Design the lower shell of a float that carries a pool robot's battery. The datum is the centre of the round disc on top, z up. The upper shell meets it at z -30 along a teardrop outline, 270 mm wide and 334 mm long, with a hand opening near its +y end, and has ten posts for 3.5 mm screws on a 110 mm radius. The disc seals the battery space with an O-ring of 3 mm cord at 99 mm radius, seated at z -7.7. That space breathes through a self-adhesive vent patch, 12 mm across, with an ePTFE membrane, IP68. The pack is 130 x 68 x 56 mm, centred at y 8, and its top must lie at z -27.4 on a pad squeezed to 2.1 mm. An 11 mm cable leaves downward by an M20 gland at y -58. The whole float weighs 2.1 kg and must not sink if the outer shell leaks. It also stands on the pool deck, in full sun. 10,000 a year.

Only the battery space needs to be dry, so I give it its own round well inside the shell. About 200 mm across and 78 mm deep below the seal, it displaces 2.4 litres. That carries 2.1 kg even when the space around it is full, and two 5 mm holes drain that space.

The well's wall ends 2.6 mm thick at z -10.05 and squeezes the cord to 2.35 mm, or 22%. Its floor is at z -88, and a low frame on it locates the pack. Ten screws enter from below through sunk bosses, with ribs to the well.

The gland sits in a recess 50 mm deep. Five hollow feet, 15 mm high, leave 39 mm between the gland's end and the ground, so the cable can turn when the float stands.

It is one ASA moulding for the sun, with 3.5 mm outer walls. A 4 mm breather hole in the well's wall is drilled afterwards, which saves a slide. The vent patch must be stuck over it from outside before the upper shell goes on, for the space there can fill with water, and a bare hole would flood the battery and sink the float.

CAD program (CadQuery, mm):

```python
"""Float bottom."""

import math
import cadquery as cq

WALL = 2.5
DRAFT = 1.0
PIN_DRAFT = 0.6  # ribs, bosses and bores
COVE, THICK_COVE, RIB_COVE = 1.2, 1.7, 0.8  # inside corners of usual walls and of thick walls, and roots, where more would sink
CLEAR = {3.5: 4.0}
PORT_D = 20.4
GROOVE_D = 2.35
FLOAT_EDGE = [(0, -137), (55, -132), (96, -120), (118, -98), (130, -58), (135, -12), (130, 38), (115, 93), (92, 144), (68, 180), (44, 194), (0, 197)]
FLOAT_SEAM, FLOAT_FLOOR, FLOAT_SLOPE, FLOAT_WALL = -30, -60, 4, 3.5
HAND_HOLE = [(42, 178, 8), (74, 134, 9), (58, 127, 12), (0, 136, 200)]
FLOAT_SCREW_R, FLOAT_SCREW_ANGLES = 110, range(0, 360, 36)  # round the O-ring
FLOAT_DRAINS = [(58, -105), (-58, -105)]
NOTCH_W, NOTCH_Y = 25, -108
WELL_R, WELL_FLOOR, RING_SEAT = 99, -88, -7.7
FLOAT_GLAND_AT, RECESS_D, RECESS_TOP = (0, -58), 37, -38  # the gland lies so deep that the tether turns at 33 under the standing float
FEET, FOOT_D, FOOT_H = [(0, 0), *((sx * 53, sy * 53) for sx in (1, -1) for sy in (1, -1))], 14, 15
BREATHER_Z = -20
BREATHER_D = 4
PACK_SIZE = (130, 68, 56)
PACK_Y = 8


def slope(angle):
    return math.tan(math.radians(angle))


def polar(radius, angle):
    return radius * math.cos(math.radians(angle)), radius * math.sin(math.radians(angle))


def mirrored(half):
    """The corners of a whole outline from those on its right side."""
    return [*half, *((-x, *rest) for x, *rest in reversed(half) if x)]


def outline(corners, inset=0.0):
    """A closed outline through corners (x, y, radius), moved inward by inset."""
    points = [cq.Vector(c[0], c[1], 0) for c in corners]
    sense = math.copysign(1, sum(a.cross(b).z for a, b in zip(points, points[1:] + points[:1])))
    bends = []
    for k, point in enumerate(points):
        come, go = (point - points[k - 1]).normalized(), (points[(k + 1) % len(points)] - point).normalized()
        turn = math.atan2(come.cross(go).z, come.dot(go))
        left = cq.Vector(-(come + go).y, (come + go).x, 0).normalized()
        point = point + left * (sense * inset / math.cos(turn / 2))
        radius = max(corners[k][2] - inset * sense * math.copysign(1, turn), 0.4) if corners[k][2] else 0
        reach = radius * math.tan(abs(turn) / 2)
        bends.append((point - come * reach, point + left * math.copysign(radius / math.cos(turn / 2) - radius, turn), point + go * reach))
    edges = []
    for (start, middle, end), (following, _, _) in zip(bends, bends[1:] + bends[:1]):
        if (end - start).Length > 1e-6:
            edges.append(cq.Edge.makeThreePointArc(start, middle, end))
        edges.append(cq.Edge.makeLine(end, following))
    return cq.Wire.assembleEdges(edges)


def oblong(x0, x1, y0, y1, radius=0):
    return [(x1, y0, radius), (x1, y1, radius), (x0, y1, radius), (x0, y0, radius)]


def lofted(wires):
    return cq.Workplane(obj=cq.Solid.makeLoft(list(wires), True))


def stack(corners, levels):
    """A drafted solid: the outline at each level (height, inset)."""
    return lofted(outline(corners, inset).moved(cq.Location(cq.Vector(0, 0, height))) for height, inset in levels)


def drafted(corners, start, end, angle=DRAFT, inset=0.0):
    """The outline drawn from start to end, narrowing by the angle."""
    return stack(corners, [(start, inset), (end, inset + abs(end - start) * slope(angle))])


def post(at, d, start, end, angle=PIN_DRAFT):
    """A round boss, pin or hole that is d across at its end and widens toward its start."""
    length = abs(end - start)
    root = d / 2 + length * slope(angle)
    low, high = (root, d / 2) if end > start else (d / 2, root)
    return cq.Workplane(obj=cq.Solid.makeCone(low, high, length, cq.Vector(at[0], at[1], min(start, end))))


def bore(at, d, start, end):
    return cq.Workplane("XY", origin=(*at, start)).circle(d / 2).extrude(end - start)


def turned(profile):
    """The solid of revolution about z with this (radius, z) profile."""
    return cq.Workplane("XZ").polyline(profile).close().revolve(360, (0, 0), (0, 1))


def gathered(*shapes):
    """All the shapes on one stack."""
    group = cq.Workplane("XY")
    for shape in shapes:
        group.add(shape)
    return group


def rooted(body, radius, *shapes):
    """Adds walls, ribs or bosses, and rounds the corners at their roots."""
    added = gathered(*shapes)
    solids = cq.Compound.makeCompound(added.solids().vals())
    rims = cq.Compound.makeCompound(added.edges().vals())

    def at_root(edge):
        middle = cq.Vertex.makeVertex(*edge.positionAt(0.5).toTuple())
        return middle.distance(solids) < 1e-3 < middle.distance(rims)

    return body.union(added).edges().filter(at_root).fillet(radius)


def coved(pocket, radius, corners):
    """A pocket with these corners rounded."""
    return cq.Workplane(obj=pocket.val().fillet(radius, corners.vals()))


FLOAT_SCREWS = [polar(FLOAT_SCREW_R, a) for a in FLOAT_SCREW_ANGLES]


def float_wire(z, inset, tilt=0.0):
    points = [cq.Vector(x, y, 0) for x, y in mirrored(FLOAT_EDGE)]
    guide = cq.Edge.makeSpline(points, periodic=True)
    moved, along = [], 0.0  # the spline's parameter is the length along its chords
    for p, following in zip(points, points[1:] + points[:1]):
        moved.append(p + cq.Vector(0, 0, 1).cross(guide.tangentAt(along, mode="parameter")) * inset)
        along += (following - p).Length
    return cq.Wire.assembleEdges([cq.Edge.makeSpline([cq.Vector(p.x, p.y, z + p.y * slope(tilt)) for p in moved], periodic=True)])


def rounded_edge(radius, depth):
    """(height from the face, inset) round an edge of that radius, depth under the skin."""
    return [(radius - (radius - depth) * math.sin(math.radians(a)), radius - (radius - depth) * math.cos(math.radians(a))) for a in (0, 30, 60, 90)]


def float_form(depth=0.0):
    """The bottom shell's shape, or what lies depth under its skin."""
    radius, lean, mitre = 6, 1.5, 0.8
    edge = rounded_edge(radius, depth)
    hull = lofted([float_wire(FLOAT_SEAM + 1, depth), *(float_wire(FLOAT_FLOOR + above, lean + inset, FLOAT_SLOPE) for above, inset in edge)])
    top = FLOAT_FLOOR + slope(FLOAT_SLOPE) * 150
    hole = stack(mirrored(HAND_HOLE), [(FLOAT_SEAM + 2, -depth), (top + 4 + depth * mitre, -depth - 0.8), (top - 3 + depth * mitre, -depth - 7.8)])
    return hull.cut(hole, clean=False)


def notch(inset=0.0):
    return drafted(oblong(-NOTCH_W / 2, NOTCH_W / 2, -160, NOTCH_Y, 4), FLOAT_FLOOR - 12, FLOAT_SEAM + 1, DRAFT, inset - 0.6)


def well_inside():
    return [(WELL_R - 1.3, -4), (WELL_R - 2.3, WELL_FLOOR + 7), (WELL_R - 6.8, WELL_FLOOR + WALL)]


def well_outside():
    """Up to the edge that squeezes the O-ring."""
    return post((0, 0), 2 * (WELL_R + 1.2), FLOAT_FLOOR - 10, RING_SEAT - GROOVE_D)


def gland_recess(more=0.0):
    return post(FLOAT_GLAND_AT, RECESS_D + 2 * more, WELL_FLOOR + more / 2, RECESS_TOP + more, 2)


def foot(at, depth=0.0):
    return post(at, FOOT_D - 2 * depth, WELL_FLOOR + 1 + depth, WELL_FLOOR - FOOT_H + depth, 2)


def round_hand(edge):
    """The edges round the hand hole, inside the shell."""
    middle = edge.positionAt(0.5)
    return abs(middle.x) < 80 and 115 < middle.y < 184 and edge.BoundingBox().zmax < FLOAT_SEAM - 10 and abs(edge.tangentAt(0.5).z) < 0.2


def make_float_bottom():
    past_seam = cq.Workplane("XY", origin=(0, 25, FLOAT_SEAM)).box(400, 450, 10, centered=(True, True, False))
    room = float_form(FLOAT_WALL).cut(notch(-FLOAT_WALL), clean=False)
    room = coved(room, COVE, room.edges().filter(round_hand))
    shell = float_form().clean().cut(gathered(room, notch(), past_seam))

    above_floor = (
        cq.Workplane("XY")
        .box(600, 600, 200, centered=(True, True, False))
        .rotate((0, 0, 0), (1, 0, 0), FLOAT_SLOPE)
        .translate((0, 0, FLOAT_FLOOR + FLOAT_WALL / 2))
    )
    shell = rooted(shell, RIB_COVE, well_outside().intersect(above_floor, clean=False))  # battery well
    well_bottom = turned([(0, FLOAT_FLOOR + 10), (WELL_R + 1.5, FLOAT_FLOOR + 10), (WELL_R + 0.3, WELL_FLOOR + 6), (WELL_R - 5.7, WELL_FLOOR), (0, WELL_FLOOR)])
    shell = rooted(shell, RIB_COVE, well_bottom.cut(above_floor, clean=False))
    well = turned([(0, -4), *well_inside(), (0, WELL_FLOOR + WALL)])
    shell = shell.cut(coved(well, THICK_COVE, well.edges("%CIRCLE and (not >Z)")))

    cradle = oblong(-PACK_SIZE[0] / 2, PACK_SIZE[0] / 2, PACK_Y - PACK_SIZE[1] / 2, PACK_Y + PACK_SIZE[1] / 2, 0.8)
    cradle_wall = drafted(cradle, WELL_FLOOR + 1, WELL_FLOOR + 20, PIN_DRAFT, -2.3).cut(drafted(cradle, WELL_FLOOR + 21, WELL_FLOOR, PIN_DRAFT, -0.5))
    shell = rooted(shell, RIB_COVE, cradle_wall)

    shell = rooted(shell, COVE, gland_recess(WALL), *(foot(at) for at in FEET))
    recess = gland_recess()
    hollows = [foot(at, WALL) for at in FEET]
    shell = shell.cut(
        gathered(
            coved(recess, COVE, recess.edges(">Z")),
            bore(FLOAT_GLAND_AT, PORT_D, RECESS_TOP - 1, RECESS_TOP + 4),
            *(coved(hollow, COVE, hollow.edges("<Z")) for hollow in hollows),
        )
    )
    shell = shell.cut(gathered(*(bore(at, 5, FLOAT_FLOOR - 12, FLOAT_FLOOR) for at in FLOAT_DRAINS)))
    breather = cq.Workplane("XZ", origin=(0, WELL_R - 5, BREATHER_Z)).circle(BREATHER_D / 2).extrude(-10)
    shell = shell.cut(breather)

    shell = rooted(shell, RIB_COVE, *(post((x, y), 11.4, FLOAT_FLOOR + y * slope(FLOAT_SLOPE) + 1.2, FLOAT_SEAM) for x, y in FLOAT_SCREWS))
    # a radial rib through each screw boss
    rib = drafted(oblong(WELL_R, FLOAT_SCREW_R - 4, -1, 1), FLOAT_FLOOR - 10, FLOAT_SEAM - 2, PIN_DRAFT)
    ribs = [rib.rotate((0, 0, 0), (0, 0, 1), a).intersect(above_floor, clean=False) for a in FLOAT_SCREW_ANGLES]
    shell = shell.union(gathered(*ribs), clean=False)
    for x, y in FLOAT_SCREWS:
        skin = FLOAT_FLOOR + y * slope(FLOAT_SLOPE)
        screw_hole = gathered(
            post((x, y), 7.4, skin - 2, FLOAT_SEAM - 3.5),
            bore((x, y), CLEAR[3.5], FLOAT_SEAM - 5, FLOAT_SEAM),
            bore((x, y), 7.3, FLOAT_SEAM - 1, FLOAT_SEAM + 1),
        )
        shell = shell.cut(screw_hole, clean=False)
    return shell


result = make_float_bottom()
```
